When a server is lifted off its slide, the inner rail leaves with it and the balls must stay behind in the middle rail. Design what holds them. Heights are from the server's side.

- 28 balls of 3 mm, in two rows 11.4 mm off centre, at height 4.2. The raceways of the middle rail lie outside them.
- Above: the middle rail's floor, underside at 5.6 out to about 5 mm from centre, then lands with their underside at 7.4.
- Below: the inner rail, whose edges rise to 6.4 between 9.3 and 10.5 mm off centre. A leaf spring 12 mm wide rubs along at height 5.0.
- At full stroke 244.5 mm of length is left for it; the end balls carry most.
- It rolls along at half the inner rail's speed.
- 100,000 a year.

The two rows have to be tied together, or each would fall inward once the inner rail is gone. So the cage is one bridge, rolled from 0.3 mm DC01 with its pockets punched first, then zinc plated.

Its web lies at 5.0 to 5.3, under the floor and on top of the leaf. From there it steps up to 7.05 to pass over the inner rail's edges, and then turns down beside the balls.

The pockets are 2.9 mm, smaller than the balls, and the side walls stand 0.58 mm inboard of the balls' centres. Each ball sits part way in its pocket and can't pass through, so the raceway and the wall hold it between them. The length of 242 mm uses nearly all the room at full stroke. Seven balls stand at each end of each row, at 12 mm pitch, with the end ones 234 mm apart to share the moment.

CAD program (FreeCAD, mm):

```python
"""Ball cage."""

import FreeCAD as App
import Part
from FreeCAD import Vector
from math import hypot, radians, tan

BALL_Z = 4.2
INNER_ROW = 11.4
BALL_PITCH, BALL_GROUP, BALL_END = 12, 7, 4
CAGE_Z = 5
CAGE_L = 242
CAGE_T = 0.3
CAGE_POCKET = 2.9
CAGE_X = INNER_ROW - 0.58  # inboard of the balls' centres, so that the pockets keep them in the middle rail
CAGE_TOP = 6.9  # mid-thickness of the raised flats
CAGE_MITRE = CAGE_T / 2 * tan(radians(45 / 2))  # shift of the skins' corners at the 45 degree bends

# Corners of the right half's two skins: x, z and bend radius
UPPER = [
    (5.5 - CAGE_MITRE, CAGE_Z + CAGE_T, 0.5),
    (7.25 - CAGE_MITRE, CAGE_TOP + CAGE_T / 2, 0.5 + CAGE_T),
    (CAGE_X + CAGE_T / 2, CAGE_TOP + CAGE_T / 2, 0.3 + CAGE_T),
]
LOWER = [
    (CAGE_X - CAGE_T / 2, CAGE_TOP - CAGE_T / 2, 0.3),
    (7.25 + CAGE_MITRE, CAGE_TOP - CAGE_T / 2, 0.5),
    (5.5 + CAGE_MITRE, CAGE_Z, 0.5 + CAGE_T),
]


def ball_ys(length):
    """Balls stand in a group at each end of a cage, where the moment loads them."""
    group = [BALL_END + i * BALL_PITCH for i in range(BALL_GROUP)]
    return group + [length - y for y in reversed(group)]


# Strip with sharp bends
half = (
    [(x, z) for x, z, _ in UPPER]
    + [(CAGE_X + CAGE_T / 2, 2.2), (CAGE_X - CAGE_T / 2, 2.2)]
    + [(x, z) for x, z, _ in LOWER]
)
outline = half + [(-x, z) for x, z in reversed(half)]
wire = Part.makePolygon([Vector(x, 0, z) for x, z in outline + outline[:1]])
cage = Part.Face(wire).extrude(Vector(0, CAGE_L, 0))

# Bend radii, on both halves at once
for x, z, radius in UPPER + LOWER:
    edges = [
        e
        for e in cage.Edges
        if hypot(abs(e.CenterOfMass.x) - x, e.CenterOfMass.z - z) < 0.01
    ]
    cage = cage.makeFillet(radius, edges)

# Ball pockets in the two legs
pockets = [
    Part.makeCylinder(
        CAGE_POCKET / 2,
        2 * CAGE_T,
        Vector(side * (CAGE_X - CAGE_T), y, BALL_Z),
        Vector(side, 0, 0),
    )
    for side in (1, -1)
    for y in ball_ys(CAGE_L)
]

result = cage.cut(pockets)
Part.show(result)
```
